Tissue is cut between a spinning tip and the slotted end of a fixed tube. Design the tip, which must also draw sample in from below and throw it out through the slots.

Distances run downward from the shaft's 2.5 mm shoulder.
- Shaft's stud: M2 x 0.4 right-hand, 4.5 mm long, the first 1.3 mm relieved.
- Tube: 4 mm bore, ending at 9.3 mm, with four 0.8 mm slots from 4.3 mm to its end. The tip stays inside it. The tube is fitted from below, over the tip.
- A loose bearing sleeve above the shoulder, 2.55 mm bore, must not drop off. It lets the shaft move 0.055 mm off centre.
- Rim speed at least 6 m/s at 35,000 rpm; torque 0.035 N·m, clockwise from above.
- Water, 70% ethanol, and steam at 121 °C for 15 minutes.
- Yearly need: 3,000.

Rim speed sets the least diameter: 6 / (π x 583) = 3.3 mm. I take 3.7 mm, which gives 6.8 m/s and a shear gap of 0.15 mm. The sleeve's play can use 0.055 mm of that, so 0.095 mm is left for run-out and tilt.

The lower end is a cup, 2.4 mm in diameter and 3.5 mm deep. A 1.2 mm slot across it leaves two teeth with 0.65 mm walls. Liquid enters the cup from below and leaves between the teeth, which lie level with the tube's slots. At 8.5 mm long, the tip ends 0.8 mm inside the tube.

Above the cup, 5 mm is tapped M2. The stud stops 0.5 mm short of the cup, so the tip seats on the shoulder, and drag tightens it. The flat upper face holds the sleeve up. The lower edge is relieved by 0.3 mm to lead the tip into the tube's bore.

It is turned from 316L, slotted, tumbled and passivated, to stand the sample and the steam.

The model, in FreeCAD:

```python
"""Rotor tip. z = 0 is its lower end and z runs upward; the shaft's shoulder lies at z = 8.5."""

import FreeCAD as App
import Part
from FreeCAD import Vector

ROTOR_M = 2
TIP_D, TIP_L, TIP_CUP, TIP_CUP_L, TIP_SLOT = 3.7, 8.5, 2.4, 3.5, 1.2
LEAD_IN, LEAD_IN_L = 0.3, 0.6  # relief of the lower edge: in radius, in height


def turned(outline):
    """A solid of revolution about z from (r, z) corners."""
    points = [Vector(r, 0, z) for r, z in outline]
    profile = Part.Face(Part.makePolygon(points + points[:1]))
    return profile.revolve(Vector(0, 0, 0), Vector(0, 0, 1), 360)


def led_in(outer, bore, length):
    """A sleeve with a lead-in at its lower end."""
    r = outer / 2
    return turned([(bore / 2, 0), (r - LEAD_IN, 0), (r, LEAD_IN_L), (r, length), (bore / 2, length)])


tip = led_in(TIP_D, ROTOR_M, TIP_L)
cup = Part.makeCylinder(TIP_CUP / 2, TIP_CUP_L)
slot = Part.makeBox(2 * TIP_D, TIP_SLOT, TIP_CUP_L, Vector(-TIP_D, -TIP_SLOT / 2, 0))
tip = tip.cut(cup).cut(slot).removeSplitter()

result = tip
Part.show(result)
```
